A glass code disc has to turn with an encoder's steel spindle, true to its tracks. This hub holds it. Heights run from the bearing face that the hub stands on.

- Spindle: 10.005 mm across, ending at 6.2 mm.
- Bearing: only the inner ring, 12.8 mm across, may be touched. The fixed housing round it reaches 0.2 mm and is 25.4 mm across.
- Disc: 39 mm outside, 13 mm bore, 1 mm thick, with its front face at 4.2 mm. It is centred on its printed tracks, not on its bore, when it is fitted.
- A lamp beside the hub leaves a radius of 13.5 mm free.
- A circuit board stands at 7.7 mm.
- It runs at 2000 rpm, at most 3000, and warms from 20 to 100 °C. The glass must not crack.

Three thousand are needed each year.

Glass and metal grow differently, so the disc must lie flat on the hub without being held stiffly. I turn the hub from 6061-T6 bar, with seat, bore and the end face of the nose in one chucking. The bore is 0.035 mm loose on the spindle, so it is the nose, standing square on the inner ring, that keeps the disc from wobbling.

The disc rests dry on a narrow land, 15 mm across, at 4.2 mm. Round the land the 22 mm flange lies 0.2 mm lower, and this bed takes an elastic adhesive. Over 80 K, aluminium outgrows glass by about 22 × 14e-6 × 80 = 0.025 mm across the flange, which the soft layer takes up in shear.

The spigot is 12.7 mm, so the disc can be moved 0.15 mm each way to centre its tracks. That play also stops the spigot from pressing on the glass when warm.

A nose, 12.5 mm across and 1.5 mm high, stands on the inner ring alone and lifts the flange 1.3 mm clear of the housing. The bore is 10.04 mm, which leaves a thin film for the bond.

The model, in CadQuery:

```python
"""Code hub.

Z = 0 is the bearing face that it stands on. SPINDLE_TO and CODE_Z are counted from 10.3 mm below that,
where the first of the spindle's two bearings starts.
"""

import cadquery as cq

BOND = 0.04
SMALL_BEARING, SHIM = (10, 19, 5), (10.1, 16, 0.3)  # the shim parts the inner rings, so that the outer ones can be preloaded
SPINDLE_NECK_D = 12.5
SPINDLE_TO = 16.5
CODE_BORE = 13
CODE_Z = 14.5
CODE_HUB_D = 22
CODE_SPIGOT_D, CODE_LAND_D, CODE_BED = CODE_BORE - 0.3, 15, 0.2

SMALL_BEARING_Z = (0, SMALL_BEARING[2] + SHIM[2])
CODE_HUB_Z = SMALL_BEARING_Z[1] + SMALL_BEARING[2]
CODE_HUB_L, CODE_SEAT, CODE_HUB_BORE = SPINDLE_TO - CODE_HUB_Z, CODE_Z - CODE_HUB_Z, SMALL_BEARING[0] + BOND
CODE_HUB = [(SPINDLE_NECK_D / 2, 0), (SPINDLE_NECK_D / 2, 1.5), (CODE_HUB_D / 2, 1.5), (CODE_HUB_D / 2, CODE_SEAT - CODE_BED),
            (CODE_LAND_D / 2 + CODE_BED, CODE_SEAT - CODE_BED), (CODE_LAND_D / 2, CODE_SEAT), (CODE_SPIGOT_D / 2, CODE_SEAT),
            (CODE_SPIGOT_D / 2, CODE_HUB_L - 0.3), (CODE_SPIGOT_D / 2 - 0.3, CODE_HUB_L)]

result = (
    cq.Workplane("XZ")
    .polyline([(CODE_HUB_BORE / 2, 0.3), (CODE_HUB_BORE / 2 + 0.3, 0), *CODE_HUB, (CODE_HUB_BORE / 2, CODE_HUB_L)])
    .close()
    .revolve(360, (0, 0, 0), (0, 1, 0))
)
```
